Please design the seal between a filter fan's plastic flange and the painted cabinet wall. It has to keep out splashes and dust to IP54.

- Datum: the flange's rear face. The flange has a groove 3 mm wide and 1.1 mm deep. Its middle line is a 101 mm square with 3 mm corner radius.
- The groove's outer lip is cut through in six places. Each upright side has two gaps 5.6 mm long and 1.1 mm deep, centred 45.8 mm above and below the middle. The bottom has two gaps 13 mm long and 1.4 mm deep, centred 39 mm to the left and right of the middle. Hooks of the front cover enter the bottom gaps and come within 0.2 mm of the groove.
- When the unit is latched, the wall stands 1.2 mm from the flange.
- The latches also rely on the seal to keep them loaded, but the fitter pushes the unit in by hand. The seal may take at most 30 N of that push.
- The seal must stay on the housing in transport and when the unit is taken out again.

Temperature runs from -40 to +55 °C. Yearly need: 60,000.

A low closing force over a 400 mm track rules out solid rubber, and a joint in the track would leak. The seal is therefore an endless bead of soft polyurethane foam. A dosed charge foams in the housing's groove under a shaping plate and bonds there as it cures, so nothing has to be glued or pressed in. The plate needs six lugs that fill the gaps in the groove's outer lip until the foam has cured. Without them foam would run out there and block the cover's hooks.

The bead fills the 3 mm groove and is 3.1 mm high, so 2.0 mm stands out. The wall stops 1.2 mm from the flange and squeezes it by 0.8 mm, or 26%. Foam of 20 kPa at 25% squeeze pushes back with 0.02 x 400 x 3 = 24 N, inside the 30 N allowed and enough to keep the latches loaded.

The top is a half round of 1.5 mm radius, so contact starts on a narrow line. The 3 mm corner radius lets the bead run round at full section.

CAD program (OpenSCAD, mm):

```openscad
// Gasket.

$fn = 96;

// size and corner radius on the bead's middle line
GASKET = 101;
GASKET_W = 3;
GASKET_H = 3.1;
GASKET_R = 3;
GROOVE = 1.1;

eps = 0.01;
straight = GASKET - 2 * GASKET_R;

// bead section, with its middle line at x
module bead(x) {
    translate([x, GASKET_H - GROOVE - GASKET_W / 2]) {
        circle(r = GASKET_W / 2);
        translate([-GASKET_W / 2, -(GASKET_H - GASKET_W / 2)])
            square([GASKET_W, GASKET_H - GASKET_W / 2]);
    }
}

module gasket() {
    for (a = [0 : 90 : 270])
        rotate([0, 0, a]) {
            // side, run slightly into the corners
            rotate([90, 0, 0])
                linear_extrude(height = straight + 2 * eps, center = true)
                    bead(GASKET / 2);

            // corner
            translate([straight / 2, straight / 2, 0])
                rotate_extrude(angle = 90)
                    bead(GASKET_R);
        }
}

gasket();
```
